This part holds a robot's hand on both sides and lets it bend ±130°. From the point where bend axis and forearm axis cross, the forearm's end face lies 325 mm back, with an 84 mm socket, a 6 mm pin 52 mm below centre and eight M6 threads on a 134 mm circle, four to each side, 17° and 51° off the direction of the bend axis. A gear unit seats 72 mm to one side: 86 mm body, 107 mm flange, ten M5 screws on a 96 mm circle. It alone locates the hand along the axis. The other side takes an 80 × 100 × 10 mm bearing and an 80 × 95 × 5 mm seal. A 60 mm square motor lies parallel to the bend axis, 157.5 mm behind it, and slides to tension a belt. The motor's plate takes four M5 studs, 41 mm to either side of the motor's axis, 18 mm ahead of it and 6 mm behind; the tension block takes two M4 screws 22 mm apart, 99 mm behind the bend axis. Four cables come through the neck in a rubber clamp for a 72 mm bore. A cover closes each side, 90 mm out, with ten M4 screws. A 4 mm gauge pin on top sets the bend's zero. A boss underneath offers an M8 thread, 8 mm deep, 164 mm behind the bend axis; its face lies 69 mm below the forearm axis. The hand is 116 mm wide; its 96 mm round tail reaches 70 mm behind the bend axis, and its front, up to 114 mm round, runs from 58 to 132 mm ahead of it. Torque peaks at 576 N m about the forearm and 202 N m about the bend axis. Expect oil mist; 300 a year.

The pockets, throat and hollow neck would waste most of a solid block, so I sand-cast the fork in A356 round a set of cores and mill the seats.

The cheeks stand 122 mm apart, 3 mm clear of the hand on each side, and the throat is scooped where the hand swings back. The gear unit's web is 11 mm thick, which gives its M5 screws two diameters of thread. The opposite bearing seat is 11 mm deep for a 10 mm bearing, so the bearing can slide and doesn't fight the gear unit. The seal sits between it and the throat, the weather side.

The motor's window is 76.5 mm long, leaving a 60 mm motor room to slide. At the neck, M6 screws go in from outside through milled scallops, so the wrist comes off whole. They hold 8 × 13 × 0.15 × 67 = 1,045 N m by friction.

The model, in CadQuery:

```python
"""Wrist fork. The origin is where the bend axis and the forearm axis cross; x runs along the forearm toward the hand, y up, z along the bend axis toward the gear unit."""

import math
import cadquery as cq

FOREARM = 1290
RANGE = {"J5": (-130, 130)}
PLAY = 0.04
LEAD = 1
PITCH = {3: 0.5, 4: 0.7, 5: 0.8, 6: 1, 8: 1.25, 10: 1.5, 12: 1.75, 16: 2}
CORE = {3: 2.5, 4: 3.3, 5: 4.2, 6: 5, 8: 6.8, 10: 8.5, 12: 10.2, 16: 14}
CLEARANCE = {3: 3.4, 4: 4.5, 5: 5.5, 6: 6.6, 8: 9, 10: 11, 12: 13.5, 16: 17.5}


class ZERO_PIN:
    d = 4
    depth = 10


DRILL_POINT, JIG_POINT = 140, 118


def polar(radius, angle):
    return radius * math.cos(math.radians(angle)), radius * math.sin(math.radians(angle))


def circle_of(count, diameter, first=0):
    return [polar(diameter / 2, first + 360 * k / count) for k in range(count)]


class WAVE_5:
    """High-torque strain wave reducer, size 25, 100:1, with input shaft and cross-roller bearing."""
    body = 86
    circle = 96
    screw = 5


BULGE_R = 76
TUBE_END = 965


class WRIST_JOINT:
    spigot = 84
    spigot_h = 6
    circle = 134
    angles = (17, 51)
    screw = 6
    grip = 16
    dowel_r = 52
    bore = 72
    land = 22


class NECK_POCKET:
    width = 20
    length = 64
    below = 7
    corner = 4


class FORK:
    r = 64
    tail = -157.5
    half = 90
    gap = 61
    pocket = 54
    floor = 72
    far_floor = -79
    shelf = 60
    well_front = -122
    lip = 90
    scoop = 59.5
    neck = 58
    boss = (-164, 32, 69)


THROAT = [(80, -FORK.gap), (-68, -FORK.gap, 16), (-100, -34, 16), (-100, 34, 16), (-68, FORK.gap, 16), (80, FORK.gap)]


class SIDE_COVER:
    screw_r = 59.5


class TRUNNION:
    bearing = (80, 100, 10)
    room = 1
    seal = (80, 95, 5)


BEARING_FLOOR = FORK.far_floor + TRUNNION.bearing[2] + TRUNNION.room
SEAL_FLOOR = BEARING_FLOOR + TRUNNION.seal[2]


class MOTOR_PLATE:
    screws = [(18, 41), (-6, 41), (-6, -41), (18, -41)]


class TENSIONER:
    at = -99
    pitch = 22


NECK_SPOTS = [polar(WRIST_JOINT.circle / 2, middle + side * angle) for middle in (90, 270) for side in (-1, 1) for angle in WRIST_JOINT.angles]
NECK_END = TUBE_END - FOREARM
SIDE_SPOTS = [polar(SIDE_COVER.screw_r, a) for a in (-90, -30, 30, 90)]
SIDE_SPOTS += [(FORK.tail - u, v) for u, v in SIDE_SPOTS] + [(FORK.tail / 2, side * SIDE_COVER.screw_r) for side in (-1, 1)]
MOTOR_PLATE_SPOTS = [(FORK.tail + u, v) for u, v in MOTOR_PLATE.screws]
TENSIONER_SPOTS = [(TENSIONER.at, side * TENSIONER.pitch / 2) for side in (-1, 1)]
WAVE_5_SPOTS = circle_of(10, WAVE_5.circle, 18)


def outline(corners):
    """A sketch through (u, v) or (u, v, corner radius)."""
    sketch = cq.Sketch().face(cq.Wire.makePolygon([cq.Vector(*c[:2]) for c in corners], close=True))
    for u, v, *radius in corners:
        if radius:
            sketch.reset().vertices(cq.selectors.NearestToPointSelector((u, v, 0))).fillet(radius[0])
    return sketch.reset()


def oblong(u0, u1, v0, v1, start, end, radius):
    """A block between two heights with rounded upright edges."""
    return cq.Workplane("XY").box(u1 - u0, v1 - v0, end - start, centered=False).edges("|Z").fillet(radius).translate((u0, v0, start))


def turned(profile):
    """Revolves a half section of (radius, height) about z."""
    return cq.Workplane("XZ").polyline(profile).close().revolve(360, (0, 0, 0), (0, 1, 0))


def turned_along(profile):
    """Revolves a half section of (x, radius) or (x, radius, corner radius) about x."""
    return cq.Workplane("XY").placeSketch(outline(profile)).revolve(360, (0, 0, 0), (1, 0, 0))


def stepped(*steps):
    """The half section of a bore from (diameter, mouth, floor) steps, each with a lead-in at its mouth."""
    points = [(0, steps[0][1])]
    for d, mouth, floor in steps:
        points += [(d / 2 + LEAD, mouth), (d / 2, mouth + math.copysign(LEAD, floor - mouth)), (d / 2, floor)]
    return points + [(0, steps[-1][2])]


def tapped(screw, depth):
    """A blind tapped hole, down from the origin."""
    core, run = CORE[screw] / 2, depth + 2 * PITCH[screw]
    point = core / math.tan(math.radians(DRILL_POINT / 2))
    return turned([(0, 0), (screw / 2, 0), (screw / 2, -depth), (core, -depth), (core, -run), (0, -run - point)])


def reamed(d, depth, angle=DRILL_POINT):
    """A blind reamed hole, down from the origin."""
    run = depth + 0.6
    point = d / 2 / math.tan(math.radians(angle / 2))
    return turned([(0, 0), (d / 2, 0), (d / 2, -run), (0, -run - point)])


def drill(part, face, shape, spots=((0, 0),)):
    """Cuts the hole at each spot of the face, whose z points out of the metal."""
    return part.cut(face.pushPoints(spots).eachpoint(lambda place: shape.val().moved(place), True))


def cheek(radius, start, end):
    return cq.Workplane("XY", origin=(FORK.tail / 2, 0, start)).slot2D(2 * radius - FORK.tail, 2 * radius).extrude(end - start)


def fork_body():
    neck = turned_along([(NECK_END, 0), (NECK_END, BULGE_R), (NECK_END + 30, BULGE_R, 30), (NECK_END + 80, FORK.neck, 40), (FORK.tail - 10, FORK.neck - 1), (FORK.tail - 10, 0)])
    # the corner where the neck runs into the round end of the cheeks
    corner = cq.selectors.BoxSelector((FORK.tail - FORK.r - 5, -FORK.r, -FORK.r), (FORK.tail, FORK.r, FORK.r), boundingbox=True)
    body = cheek(FORK.r, -FORK.half, FORK.half).union(neck).edges(corner).fillet(8)
    boss = (
        cq.Workplane("XZ", origin=(FORK.boss[0], -50, 0))
        .circle(FORK.boss[1] / 2)
        .extrude(FORK.boss[2] - 50, taper=5)
        .faces("<Y").edges().fillet(2)
    )
    return body.union(boss)


def motor_well():
    radius = FORK.pocket - 3
    half = math.sqrt(radius**2 - (FORK.well_front - FORK.tail) ** 2)
    return (
        cq.Workplane("XY", origin=(0, 0, FORK.far_floor - 1))
        .moveTo(FORK.well_front, half)
        .threePointArc((FORK.tail - radius, 0), (FORK.well_front, -half))
        .close()
        .extrude(FORK.shelf - FORK.far_floor + 1)
        .edges("|Z").fillet(8)
    )


def motor_window():
    return oblong(FORK.tail - 42, FORK.well_front - 1, -33, 33, FORK.shelf - 1, FORK.floor + 1, 8)


def fork_room():
    room = cq.Workplane("XZ").placeSketch(outline(THROAT)).extrude(80, both=True)
    scoop = cq.Workplane("YZ", origin=(58, 0, 0)).circle(FORK.scoop).extrude(170 - 58).faces("<X").edges().fillet(4)
    for side in (-1, 1):
        room = room.union(scoop.rotate((0, 0, 0), (0, 0, 1), side * (RANGE["J5"][1] + 1)))
    room = room.union(motor_well()).union(motor_window())
    bore, inside = WRIST_JOINT.bore / 2, FORK.neck - 10
    return room.union(turned_along([
        (NECK_END - 10, 0), (NECK_END - 10, bore), (NECK_END + WRIST_JOINT.land, bore, 3),
        (NECK_END + WRIST_JOINT.land + 0.8, inside, 5), (FORK.tail - 10, inside), (FORK.tail - 10, 0),
    ]))


def neck_pocket(across, up):
    """The pocket of the screw that lies so far off the middle; the outer ones open to the side."""
    p, seat = NECK_POCKET, NECK_END + WRIST_JOINT.grip
    inner = abs(across) - p.width / 2
    outer = inner + p.width if abs(across) < BULGE_R / 2 else BULGE_R - p.corner
    sides = sorted(math.copysign(v, across) for v in (inner, outer))
    heights = sorted((up - math.copysign(p.below, up), math.copysign(BULGE_R + 1, up)))
    return oblong(seat, seat + p.length, *sides, *heights, p.corner)


spigot, end = (WRIST_JOINT.spigot - PLAY) / 2, NECK_END - WRIST_JOINT.spigot_h
fork = fork_body()
fork = fork.union(cq.Workplane("YZ", origin=(end, 0, 0)).circle(spigot).extrude(WRIST_JOINT.spigot_h).faces("<X").edges().chamfer(LEAD))
fork = fork.cut(fork_room())
fork = fork.cut(cheek(FORK.pocket, FORK.floor, FORK.half))
fork = fork.cut(cheek(FORK.pocket, -FORK.half, FORK.far_floor))
fork = fork.cut(turned(stepped((WAVE_5.body, FORK.floor, FORK.gap - 1))))
fork = fork.cut(turned(stepped((TRUNNION.bearing[1], FORK.far_floor, BEARING_FLOOR), (TRUNNION.seal[1], BEARING_FLOOR, SEAL_FLOOR))))
fork = fork.cut(cq.Workplane("XY", origin=(0, 0, SEAL_FLOOR)).circle(FORK.lip / 2).extrude(1 - FORK.gap - SEAL_FLOOR))
for u, v in NECK_SPOTS:
    fork = fork.cut(neck_pocket(u, v))

# neck
fork = fork.cut(cq.Workplane("YZ", origin=(NECK_END, 0, 0)).pushPoints(NECK_SPOTS).circle(CLEARANCE[WRIST_JOINT.screw] / 2).extrude(WRIST_JOINT.grip))
# neck dowel
fork = drill(fork, cq.Workplane("ZY", origin=(NECK_END, -WRIST_JOINT.dowel_r, 0)), reamed(6, 10))
# reducer
fork = fork.cut(cq.Workplane("XY", origin=(0, 0, FORK.gap)).pushPoints(WAVE_5_SPOTS).circle(WAVE_5.screw / 2).extrude(FORK.floor - FORK.gap))
# motor plate
fork = fork.cut(cq.Workplane("XY", origin=(0, 0, FORK.shelf)).pushPoints(MOTOR_PLATE_SPOTS).circle(5 / 2).extrude(FORK.floor - FORK.shelf))
# tensioner
fork = drill(fork, cq.Workplane("XY", origin=(0, 0, FORK.floor)), tapped(4, 8), TENSIONER_SPOTS)
# belt cover
fork = drill(fork, cq.Workplane("XY", origin=(0, 0, FORK.half)), tapped(4, 8), SIDE_SPOTS)
# cable cover
fork = drill(fork, cq.Workplane(cq.Plane(origin=(0, 0, -FORK.half), xDir=(1, 0, 0), normal=(0, 0, -1))), tapped(4, 8), SIDE_SPOTS)
# boss
fork = drill(fork, cq.Workplane("XZ", origin=(FORK.boss[0], -FORK.boss[2], 0)), tapped(8, 8))
# zero pin
fork = drill(fork, cq.Workplane("ZX", origin=(0, FORK.r, (FORK.gap + FORK.floor) / 2)), reamed(ZERO_PIN.d, ZERO_PIN.depth, JIG_POINT))

result = fork
```
